- Upright wall inside a sideboard; it props the top, hangs a door on its left face and carries a shelf end on each face.
- Datum: cabinet front (y = 0), mid-height (z = 0), left face; mm.
- Top and bottom boards are 538 apart. Each has a groove 6.3 wide and 8 deep, in line with the left face, straight from y = 65 to 374, with round ends.
- A shut door's back passes in front at y = 29. The hinge plates start at y = 46; their 4 mm screws sit at y = 66, z = ±154 and ±186.
- Shelf cleats at z = 0 take 4 mm screws at y = 120, 230, 340 on the left and 100, 210, 320 on the right.
- The back panel lies at y = 394, with 3 mm screws at z = 0 and ±200.
- Loads: 400 N from above, 170 N per shelf end, 170 N per hinge.
- Top and bottom swell in depth with the seasons.
- 300 a year.

Top and bottom move in depth, so the divider has to move with them: it is edge-glued acacia with the grain upright, 16 mm thick. The front edge stands at y = 45, which is 16 mm behind the shut door and just ahead of the hinge plates.

The board is routed to 538 mm between shoulders, and these set the height of the opening. The tongues are 6 mm thick and 7.5 mm long, which leaves 0.5 mm for glue at the bottom of the groove. They lie flush with the left face, so the router cuts them from one side only. They stop 26 mm short of the front and rear edges, or 20 mm at their roots, where the cutter leaves a 6 mm radius.

The six cleat pilots go right through, so one drilling serves both faces. The hinge pilots stop at 12.5 mm and do not show on the right face.

CAD program (FreeCAD, mm):

```python
"""Divider, lying on its left face (z = 0): x runs down from mid-height, y back from the cabinet front, z towards the right face."""

import FreeCAD as App
import Part
from FreeCAD import Vector

PLAY = 0.5
DEPTH = 400
HEIGHT = 760
CLEAR_UNDER = 190
BOARD = 16
INNER_H = HEIGHT - CLEAR_UNDER - 2 * BOARD
TONGUE_T, TONGUE_STOP, TONGUE_ROOT_R, GROOVE_DEPTH = 6, 20, 6, 8  # stopped tongues on sides and divider
DIVIDER_Y = 45
BACK_T = 6
BACK_Y = DEPTH - BACK_T
CLEAT_PITCH = 110
CLEAT_Y, CLEAT_STAGGER = 210, 20  # the divider's two cleats are staggered
BAR_T = 10
FRET_T = 4
BACKER_T = 3
RIB_T = FRET_T + BACKER_T
BEAD_T = 12
DOOR_T = BAR_T + RIB_T + BEAD_T
HINGE_PITCH = 340
PLATE_Y = 37
PLATE_PITCH = 32
PILOT = {3: 2.1, 4: 2.8, 8: 5.6}
PILOT_DEPTH, BACK_PILOT = 12.5, 20  # in the boards' faces and rear edges
BACK_PITCH = (245, 200)


def row(pitch, count):
    return [(i - (count - 1) / 2) * pitch for i in range(count)]


CLEAT_YS = row(CLEAT_PITCH, 3)
BACK_ZS = row(BACK_PITCH[1], 3)
HINGE_ZS = row(HINGE_PITCH, 2)
PLATE_HOLES = [(z + dz, DOOR_T + PLATE_Y) for z in HINGE_ZS for dz in row(PLATE_PITCH, 2)]


def upright(front, rear):
    tongue_l = INNER_H + 2 * (GROOVE_DEPTH - PLAY)
    tongues = Part.makeBox(
        tongue_l,
        BACK_Y - front - 2 * (TONGUE_STOP + TONGUE_ROOT_R),
        TONGUE_T,
        Vector(-tongue_l / 2, front + TONGUE_STOP + TONGUE_ROOT_R, 0),
    )
    corner = Vector(-INNER_H / 2, front, 0)
    plan = Part.makeBox(INNER_H, rear - front, TONGUE_T, corner).fuse(tongues).removeSplitter()
    roots = []
    for edge in plan.Edges:
        c = edge.CenterOfMass
        upright_edge = abs(c.z - TONGUE_T / 2) < 1e-4
        on_side = abs(abs(c.x) - INNER_H / 2) < 1e-4
        if upright_edge and on_side and front + TONGUE_STOP < c.y < rear - TONGUE_STOP:
            roots.append(edge)
    plan = plan.makeFillet(TONGUE_ROOT_R, roots)
    board = Part.makeBox(INNER_H, rear - front, BOARD, corner)
    return plan.fuse(board).removeSplitter()


cleat_holes = [
    Part.makeCylinder(PILOT[4] / 2, BOARD, Vector(0, CLEAT_Y + y + dy, 0))
    for y in CLEAT_YS
    for dy in (0, CLEAT_STAGGER)
]
plate_holes = [Part.makeCylinder(PILOT[4] / 2, PILOT_DEPTH, Vector(x, y, 0)) for x, y in PLATE_HOLES]
back_holes = [
    Part.makeCylinder(PILOT[3] / 2, BACK_PILOT, Vector(x, BACK_Y, BOARD / 2), Vector(0, -1, 0))
    for x in BACK_ZS
]

divider = upright(DIVIDER_Y, BACK_Y).cut(cleat_holes + plate_holes + back_holes)

result = divider
Part.show(result)
```
